The waist of a small robot arm turns in a thin ball bearing, 30 × 42 × 7 mm, that is pushed into a printed tower by hand. Something must keep its outer ring down while the arm tilts the bearing with up to 0.39 N m.

- The tower is 53 mm across. Its top face lies 0.2 mm below the top of the outer ring.
- The outer ring's inner diameter is 37.8 mm. The inner ring, 34.2 mm outside, turns with the hub.
- The tower has four pilot holes for 2.2 mm screws on a 23.8 mm radius, at 45°, 135°, 225° and 315°. The screw heads are 1.8 mm high.
- The turntable's underside passes 4.2 mm above the outer ring's top.
- Indoor use; 30 needed a year.

A flat ring does the job: it presses on the outer ring only and is pulled down by the four screws. Since the bearing stands 0.2 mm proud of the tower, the ring touches it first and clamps it.

The bore is 39 mm. That covers 1.5 mm of the outer ring's edge and stays 2.4 mm a side away from the turning inner ring. The outside matches the tower at 53 mm.

Height is the tight side. At 1.6 mm thick, with 1.8 mm heads, the stack is 3.4 mm and leaves 0.8 mm below the turntable.

If the screws on one side take the whole tilt, they share 0.39 N m / 34 mm = 11 N, so thin PLA is enough. It is printed with the clamping face on the bed, which makes that face flat without further work. The 2.6 mm holes leave the screws free.

The part in FreeCAD (millimetres):

```python
"""Bearing retainer."""

from math import cos, radians, sin
import FreeCAD as App
import Part
from FreeCAD import Vector

CLEAR_22 = 2.6
TOWER_D = 53
WELL_D = 39
RETAINER_T = 1.6
RETAINER_SCREW_R = 23.8
RETAINER_SCREWS = 4


def polar(r, angle):
    return r * cos(radians(angle)), r * sin(radians(angle))


RETAINER_HOLES = [polar(RETAINER_SCREW_R, (k + 0.5) * 360 / RETAINER_SCREWS) for k in range(RETAINER_SCREWS)]

retainer = Part.makeCylinder(TOWER_D / 2, RETAINER_T)
retainer = retainer.cut(Part.makeCylinder(WELL_D / 2, RETAINER_T + 2, Vector(0, 0, -1)))
for x, y in RETAINER_HOLES:
    retainer = retainer.cut(Part.makeCylinder(CLEAR_22 / 2, RETAINER_T + 2, Vector(x, y, -1)))

result = retainer
Part.show(result)
```
